- Endless track for one side of a small indoor robot; it carries and drives it.
- Three wheels in line, axles 78 mm apart and 34 mm above the floor, fixed, with no tensioner.
- Each wheel: drum about 58.4 mm across, 28.6 mm wide between flanges of 65 mm. Across the drum run 22 round grooves of at least 2.5 mm radius.
- One end wheel drives, with up to 0.5 N m, at 130 rpm. The others are turned by the track.
- The body's sill is 71 mm above the floor.
- Load: half of a 2.4 kg robot, and briefly 111 N more from a dog's paws.
- Carpet, wood and tile, 12 mm thresholds, turning on the spot, dog hair.
- It must go on by hand over the flanges.
- 20,000 a year.

With fixed axles the track must tension itself, so it is one elastic loop of polyurethane, 85 Shore A, about 20 MPa. The belt is 28 mm wide and on average 2.6 mm thick. It is moulded 7 mm short on a length of 496 mm, which gives 0.014 × 20 × 73 = 20 N in each run. The drive's peak pull is 0.5 / 0.0303 = 16.5 N. It takes half of that from the slack run, which keeps 12 N and stays in mesh. That holds for a new track. Polyurethane that is kept stretched relaxes, and may lose half its tension over the months. Then 10 N is left in each run, and 10 − 8 = 2 N in the slack one at peak pull: still in mesh, but barely. An aged track must be tried at full pull before the 7 mm are settled.

Fifty-eight round lugs of 2.1 mm radius fit the grooves. That count puts the pitch line at 30.3 mm radius, close to the belt's middle, so the lugs keep step with the grooves.

Outside, 87 treads stand 2.1 mm high and reach the floor 1.5 mm beyond the flanges. They taper from 3 mm at the root to 2.2 mm at the tip. The mould parts on the middle plane, and both halves draw along the axles. Soft polyurethane clings to steel, and without draft it would drag along all 14 mm of each half. So every face along the draw has 0.5°, which takes 0.12 mm off it at the belt's edges. The belt is 2.72 mm thick in the middle and 2.48 mm at the edges, so that its section and its tension stay as reckoned above. The lugs narrow to 2 mm radius at the edges.

CAD program (CadQuery, mm):

```python
"""Track. Polyurethane of 85 Shore A (20 MPa). When new, each run is taut with 20 N, so the slack one keeps 12 N at the drive's peak pull of 16.5 N.
The origin lies on the middle axle, in the middle of the belt's width; y points up and z along the axles."""

import math
import cadquery as cq

AXLE_PITCH = 78
AXLE_Z = 34
DRUM_R = 29.2
TEETH = 22
LUGS = 58
LUG_R = 2.1
TRACK_W, TRACK_T, TREADS, TREAD = 28, 2.6, 87, (3.2, 2.2)
PITCH_R = 4 * AXLE_PITCH / (LUGS - TEETH) * TEETH / (2 * math.pi)
TRACK_SHORT = 3.5  # the loop is moulded for axles so much closer, and so stretched 1.4 % on its wheels
TRACK_RUN = 2 * AXLE_PITCH - TRACK_SHORT
DRAFT = 0.5  # the mould parts on the middle plane, and its halves draw along the axles
SLOPE = TRACK_W / 2 * math.tan(math.radians(DRAFT))  # what the draft takes off each face at the belt's edges; TRACK_T is the mean


def round_the_track(count):
    """Evenly spaced places on the track's inner face, with x pointing outward; the first lies under the middle axle."""
    run, turn, places = TRACK_RUN, math.pi * PITCH_R, []
    for k in range(count):
        half, s = divmod((k / count * 2 * (run + turn) + run / 2) % (2 * (run + turn)), run + turn)
        angle = math.degrees(max(s - run, 0) / PITCH_R) - 90
        place = cq.Location((min(s, run) - run / 2, 0, 0), (0, 0, 1), angle) * cq.Location((DRUM_R, 0, 0))
        places.append(cq.Location((0, 0, 0), (0, 0, 1), 180 * half) * place)
    return places


def drafted_slot(r, slope):
    """Half the belt's width of a slot round the end axles, with r as its mean radius."""
    wide, narrow = 2 * r + slope, 2 * r - slope
    return (
        cq.Workplane("XY")
        .slot2D(TRACK_RUN + wide, wide)
        .workplane(offset=TRACK_W / 2)
        .slot2D(TRACK_RUN + narrow, narrow)
        .loft(ruled=True, combine=True)
    )


high = AXLE_Z - DRUM_R
tread = (
    cq.Workplane("XY")
    .polyline([(2, -TREAD[0] / 2), (high, -TREAD[1] / 2), (high, TREAD[1] / 2), (2, TREAD[0] / 2)])
    .close()
    .extrude(TRACK_W / 2, taper=DRAFT)
)
lug = cq.Solid.makeCone(LUG_R, LUG_R - SLOPE, TRACK_W / 2)

# one mould half's share, and then its mirror image
track = (
    drafted_slot(DRUM_R + TRACK_T, SLOPE)
    .cut(drafted_slot(DRUM_R, -SLOPE))
    .union(cq.Workplane("XY").pushPoints(round_the_track(TREADS)).eachpoint(tread.val()))
    .union(cq.Workplane("XY").pushPoints(round_the_track(LUGS)).eachpoint(lug))
    .mirror("XY", union=True)
)

result = track
```
